Design the sliding leg that carries a foot out from under a treatment cart. It runs in a 25 mm bore, 90 mm long, that slopes 7.5° down and outward. Measured back from the bore's mouth, 6 mm cross pins sit at 24 and 44 mm with their undersides 8.8 mm above the bore's axis, a ball plunger with a 6 mm ball at 34 mm, and an inductive sensor with 1.5 mm range at 55 mm, its face 13.1 mm above the axis.

The pins must stop the leg at both ends, and the sensor may see steel only when the leg is within 15 mm of fully out. A levelling foot with an M10 × 30 stud and a lock nut stands plumb at the outer end, its axis 14 mm outside the mouth when in and 254 mm when out. It then carries 940 N. Floors are wet at times; 600 a year.

Bending decides the bar. 940 N at 252 mm level distance is 237 N m at the mouth, and a 24.8 mm bar with its flat has a section modulus of about 1,155 mm³: 205 MPa, which C45 carries. It is turned and ground for the sliding fit, then hard-chromed against wear and wet floors.

The flat is 266 mm long and lies 8.5 mm above the axis. Less the 26 mm that the pins span, that leaves 240 mm of travel, and the pins over it stop the leg turning. Two 90° dimples take the ball at the ends.

The last 18 mm stay round. Under the sensor the flat is 4.6 mm away, out of range, and the round tail 0.7 mm, so the sensor switches only over about the last 10 mm, when the foot is little more than 1 mm off the floor. The M10 hole is drilled 7.5° off square so the foot stands plumb, with a 20 mm spot face below for its lock nut.

CAD program (build123d, mm):

```python
"""Stabiliser leg."""

import functools
from build123d import *

UP = (Align.CENTER, Align.CENTER, Align.MIN)
DOWN = (Align.CENTER, Align.CENTER, Align.MAX)
CUT = Mode.SUBTRACT
FLIP = Rot(180, 0, 0)


def half_section(outline):
    """Corners (diameter, z), or (diameter, z, c) with a chamfer c, or with a radius if c is negative."""
    with BuildSketch() as section:
        Polygon(*((d / 2, z) for d, z, *_ in outline), align=None)
        for d, z, *edge in outline:
            if edge:
                corner = section.vertices().sort_by_distance((d / 2, z))[0]
                chamfer(corner, edge[0]) if edge[0] > 0 else fillet(corner, -edge[0])
    return section.sketch


def turned(outline):
    section = half_section(outline)
    with BuildPart() as body:
        with BuildSketch(Plane.XZ):
            add(section)
        revolve(axis=Axis.Z)
    return body.part


LEG_SLOPE = 7.5
LEG_TRAVEL = 240
LEG_D, LEG_PLAY, LEG_NOSE, LEG_HELD, LEG_FLAT, LEG_CHAMFER = 25, 0.2, 28, 65, 8.5, 1.5
LEG_FOOT_AT = 14
LEG_SPOT_FACE = (20, 9)
LEG_FOOT_STUD = (10, 30)
LEG_GUIDE = (40, 90)
LEG_PIN = (6, LEG_GUIDE[0])
LEG_PIN_ZS = (-24, -44)
DIMPLE_D = 4.8
LEG_TAIL, DETENT_Z, LEG_FLAT_ZS = -LEG_TRAVEL - LEG_HELD, sum(LEG_PIN_ZS) / 2, (LEG_PIN_ZS[1] - LEG_PIN[0] / 2 - LEG_TRAVEL, LEG_PIN_ZS[0] + LEG_PIN[0] / 2)
LEG_UP, PLUMB = Rot(-90, 0, 0), Rot(-90 - LEG_SLOPE, 0, 0)  # square to a leg, and upright
LEG_FOOT = Pos(0, 0, LEG_FOOT_AT) * PLUMB
LEG_NUT_SEAT = LEG_FOOT * Pos(0, 0, -LEG_SPOT_FACE[1]) * FLIP
DIMPLES = [Pos(0, LEG_FLAT, z) * LEG_UP for z in (DETENT_Z, DETENT_Z - LEG_TRAVEL)]


def leg_outline(d):
    return [(0, LEG_TAIL), (d, LEG_TAIL, LEG_CHAMFER + (d - LEG_D) / 2), (d, LEG_NOSE, LEG_CHAMFER + (d - LEG_D) / 2), (0, LEG_NOSE)]


@functools.cache
def make_stabiliser_leg():
    body, dimple = turned(leg_outline(LEG_D - LEG_PLAY)), turned([(0, -DIMPLE_D / 2), (DIMPLE_D, 0), (0, 0)])
    with BuildPart() as leg:
        add(body)
        with Locations((0, LEG_FLAT, LEG_FLAT_ZS[0])):
            Box(LEG_D, LEG_D, LEG_FLAT_ZS[1] - LEG_FLAT_ZS[0], align=(Align.CENTER, Align.MIN, Align.MIN), mode=CUT)
        with Locations(DIMPLES):
            add(dimple, mode=CUT)
        with Locations(LEG_NUT_SEAT):
            Cylinder(LEG_SPOT_FACE[0] / 2, LEG_D, align=UP, mode=CUT)
            Cylinder(LEG_FOOT_STUD[0] / 2, LEG_D, align=DOWN, mode=CUT)
    return leg.part


result = make_stabiliser_leg()
```
